Background: in a hoist's screw brake, a toothed wheel is clamped between two linings. A pawl lets it turn only in the lifting direction, and so the load is held.

Requirements:
- Runs loose on a ground boss, 38 mm in diameter and 13.3 mm long, which it shares with two 2.5 mm linings.
- The hub that clamps the wheel and linings has a recess for the boss's end, 39 mm in diameter and 3.5 mm deep.
- The linings bear on both its faces, from 38.8 to 70 mm diameter.
- Room round it: 46 mm radius.
- The pawl is pushed, not pulled. It pivots 55.8 mm from the axis, and its nose reaches in to 39 mm radius.
- Torque held: 179 N m, and 224 N m at proof load.
- One turn is 19.1 mm at the hook. The load may sink 1 mm at most before the pawl catches.
- Dry; 2,000 a year.

A sink of 1 mm out of 19.1 needs at least 20 teeth. I take 24, which gives 0.8 mm.

The tips stand at 43 mm radius, 3 mm inside the room, and the roots at 38.5 mm, outside the linings and 0.5 mm below the pawl's nose. At proof load the tooth carries 224 N m / 41 mm = 5.5 kN. Its steep flank is undercut by 1 mm over its depth, so that the load draws the pawl in. The roots have a 0.5 mm radius.

The wheel is laser cut from 42CrMo4 plate and hardened to 48 HRC for the teeth. Then the bore and both faces are ground, because the linings rub on the faces and the bore runs directly on the boss, without a bush. The bore is 38.2 mm. A thickness of 7.8 mm leaves 0.5 mm of the boss free beyond the stack. It stands in the hub's recess, so the hub presses on the lining and not on the boss, and can follow 3 mm of wear.

The model, in CadQuery:

```python
"""Ratchet wheel."""

from math import cos, degrees, hypot, radians, sin
import cadquery as cq

BOSS_R = 19
RATCHET_T = 7.8
RATCHET_R, RATCHET_ROOT, RATCHET_TEETH, HOOKED, RATCHET_PLAY = 43, 38.5, 24, 1, 0.2


def polar(r, angle):
    return r * cos(radians(angle)), r * sin(radians(angle))


step, under = 360 / RATCHET_TEETH, degrees(HOOKED / RATCHET_ROOT)
plan = [
    polar(r, k * step + a)
    for k in range(RATCHET_TEETH)
    for r, a in ((RATCHET_R, -1.5), (RATCHET_R, 0), (RATCHET_ROOT, -under), (RATCHET_ROOT, 2))
]
wheel = (
    cq.Workplane("XY")
    .polyline(plan)
    .close()
    .extrude(RATCHET_T)
    .edges("|Z")
    .filter(lambda e: hypot(e.Center().x, e.Center().y) < RATCHET_ROOT + 1)
    .fillet(0.5)
)
wheel = wheel.cut(cq.Workplane("XY").circle(BOSS_R + RATCHET_PLAY / 2).extrude(RATCHET_T))

result = wheel
```
